Steel beams squeeze the yokes of a transformer core from both sides. At each core window a board fills the gap between beam and yoke; one shape must serve all eight places.

- Datum: the beam's centre line at the window's middle; x along the beam, z up.
- The gap is 10 mm, set by a tie plate on an insulating strip at each side of the window. The beam must press these as well.
- The strips' edges are at x = ±180.
- The beam's face is 110 high with edges rounded by 8. The yoke's flat face is 70 high, centred at z = −30 below and z = 0 above.
- The board's middle sits at z = −5.
- An M12 bolt in a tube 15.9 across passes at z = −10 in the lower clamp and z = +10 in the upper.
- An upright band on the yoke, 25 wide and 1 thick, is centred 55 from the middle, toward the core's end.
- Each bolt pulls 19 kN; rods at each end of the beam add 25 kN.
- The earthed beam must not touch the core's sheets.
- 2400 a year.

The board must pass clamping force and still insulate the core from an earthed beam, so it is solid glass-epoxy laminate, cut from sheet and milled.

It is 10 mm thick, the same as tie plate plus strip, with a tolerance only downward, to 0.1 under. A thicker board would hold the beam off the tie plates. At 356 long it leaves 2 mm to the strip at each end.

The bolt passes 5 below the board's middle in the lower clamp and 15 above it in the upper. The band lies toward the core's end, so boards on opposite faces are turned over. A slot 18 wide and 48 long, centred on the board, takes the bolt in every case.

A groove 30 wide and 1.5 deep clears the band, which would otherwise carry the board.

In the lower clamp, beam and yoke overlap over 52 mm of height. Less slot and groove, that is about 16,000 mm²: (19,000 + 25,000) / 16,000 = 2.8 MPa on average, even if the tie plates took nothing.

The model, in FreeCAD:

```python
"""Clamp board. Solid between beam and yoke, its groove toward the yoke. It is as thick as a tie plate with its strip, or up to 0.1 less, so the beam presses both.

The origin is the middle of its face on the beam, 5 under the beam's centre line. x runs toward the core's end, z toward the yoke;
y runs along the board's height, up or down according to the place."""

import FreeCAD as App
import Part
from FreeCAD import Vector

PITCH = 450
YOKE_BAND_X = 280
TIE_T = 8
TIE_STRIP_T = 2
YOKE_BOLT_OFF = 10  # from the beam's centre line, away from the coils
YOKE_BOLT_HOLE = 18
BOARD_L, BOARD_H = 356, 110
BOARD_T, BOARD_DROP = TIE_STRIP_T + TIE_T, 5  # its middle lies so far under the beam's
BOARD_GROOVE_W, BOARD_GROOVE_H, BOARD_GROOVE_X = 30, 1.5, YOKE_BAND_X - PITCH / 2  # over the yoke's band

board = Part.makeBox(BOARD_L, BOARD_H, BOARD_T, Vector(-BOARD_L / 2, -BOARD_H / 2, 0))

r = YOKE_BOLT_HOLE / 2
y = YOKE_BOLT_OFF + BOARD_DROP
slot = Part.Wire([
    Part.LineSegment(Vector(r, -y, 0), Vector(r, y, 0)).toShape(),
    Part.Arc(Vector(r, y, 0), Vector(0, y + r, 0), Vector(-r, y, 0)).toShape(),
    Part.LineSegment(Vector(-r, y, 0), Vector(-r, -y, 0)).toShape(),
    Part.Arc(Vector(-r, -y, 0), Vector(0, -y - r, 0), Vector(r, -y, 0)).toShape(),
])
board = board.cut(Part.Face(slot).extrude(Vector(0, 0, BOARD_T)))  # it fits either way up

groove = Part.makeBox(
    BOARD_GROOVE_W, BOARD_H, BOARD_GROOVE_H,
    Vector(BOARD_GROOVE_X - BOARD_GROOVE_W / 2, -BOARD_H / 2, BOARD_T - BOARD_GROOVE_H),
)
board = board.cut(groove)

result = board
Part.show(result)
```
